If the elbow of a welding robot overruns, a block under the moving link must hit one of two buffers on the fixed link. Design that block. Datum: the elbow axis and the moving link's centre line, x outward along the link.

- Moving link: steel tube, 127 outside. It leaves a 200 mm drum on the elbow axis, with a 4 mm weld fillet round the joint.
- Buffers: 32 across, centred 136 mm from the elbow axis toward the shoulder and 27 mm to either side. They stand from 83 to 53 mm below the centre line. Steel collars lie directly under them.
- Contact is wanted at about 143° from the stretched arm, either way.

The drive can press with 400 N m. In a crash the buffer's pin gives way at 8 kN. 200 a year, in a dusty weld shop.

The block has to turn a sideways blow into the tube, so it is a solid saddle under the link. It is sawn from S235 flat bar, hollowed to the tube's 127 mm and welded on. The drive's 400 N m gives about 400/0.125 = 3.2 kN at the contact; a crash can give 8 kN.

Width sets the stopping angle. A buffer's centre is 138.7 mm from the axis and 11.2° off the link's line. With a block 90 mm wide, contact comes at asin((45+16)/138.7) = 26.1° beyond that: 180 - 11.2 - 26.1 = 142.7°.

At that moment the buffer's centre lies 124.5 mm along the link. The 36 mm block spans 107 to 143 mm and so takes it near its middle. Starting at 107 mm also clears the drum's fillet.

The underside lies 81 mm below the centre line, 2 mm above the collars. That leaves 17.5 mm of steel under the tube, and flanks 36 mm high that cover the buffer up to its top.

The model, in FreeCAD:

```python
"""J2 dog. x = 0 is its end toward the elbow, 107 mm from that axis; z = 0 is its underside, 81 mm below the moving link's centre line."""

import math
import FreeCAD as App
import Part
from FreeCAD import Vector

LINK_2_Z = 872
TUBE_2 = 127
J2_DOG_L = 36
J2_DOG_Z = 791
J2_DOG_W = 90
FORE = Vector(1, 0, 0)


def saddle_height(width, gap, tube):
    """Of the flat bar that it is sawn from."""
    return 5 * math.ceil((gap + tube / 2 - math.sqrt(tube ** 2 - width ** 2) / 2) / 5)


def saddle(length, width, gap, tube):
    """A block that is welded to a link's tube: gap is its thickness under the tube's crown."""
    part = Part.makeBox(length, width, saddle_height(width, gap, tube), Vector(0, -width / 2, 0))
    return part.cut(Part.makeCylinder(tube / 2, length, Vector(0, 0, gap + tube / 2), FORE))


J2_DOG = (J2_DOG_L, J2_DOG_W, LINK_2_Z - TUBE_2 / 2 - J2_DOG_Z, TUBE_2)

result = saddle(*J2_DOG)
Part.show(result)
```
